Each side of a stacker's fixed mast needs a brace to the body's bulkhead. Measure from the mast rail's front face and from the floor. The rail is 115 mm deep and starts 76 mm up, on a base beam that runs back 160 mm between heights of 21 and 76 mm. The bulkhead's front face is at 160 mm and starts 25 mm up. Rail and beam share one flat outer face.

The forks' load bends each side of the mast forward with 5.6 kN m. On one side a 6 mm sensor bracket is held by four M8 x 14 screws, 62 and 100 mm back, at heights of 84 and 113 mm. Nothing may stick out behind those threads. Higher up, a moving arm passes 16 mm outside the rail's outer face. The truck works indoors. We need 400 a year, the same for both sides.

The brace can be one flat plate, laid against the outer face of rail and beam and butted to the bulkhead. It is laser-cut from S235 and welded.

It is 150 mm long and starts 10 mm behind the rail's front face, which leaves a ledge for a fillet weld. It runs from 25 to 815 mm up. Where it bridges the gap to the bulkhead, 5.6 kN m on a section 10 x 790 mm gives about 5 MPa, so strength doesn't set the thickness.

The threads do. At 10 mm, an M8 screw that reaches 8 mm past its bracket has full thread and stays clear of the rail behind. The moving arm still passes with 6 mm to spare. All four holes are in both plates, so one part serves either side. The upper corners are rounded to 10 mm.

The part in CadQuery (millimetres):

```python
"""Mast gusset. x runs to the rear, with the mast rail's front face at x = 85; z runs up from the floor."""

import cadquery as cq

GUSSET_T, GUSSET_X, GUSSET_TOP = 10, 95, 815
BODY_X = 245
BODY_Z = 25
BRACKET_SCREWS = [(x, z) for x in (147, 185) for z in (84, 113)]

screw_holes = cq.Workplane("XZ").pushPoints(BRACKET_SCREWS).circle(8 / 2).extrude(GUSSET_T)

gusset = (
    cq.Workplane("XZ", origin=(GUSSET_X, 0, BODY_Z))
    .rect(BODY_X - GUSSET_X, GUSSET_TOP - BODY_Z, centered=False)
    .extrude(GUSSET_T)
    .edges("|Y and >Z")
    .fillet(10)
    .cut(screw_holes)
)

result = gusset
```
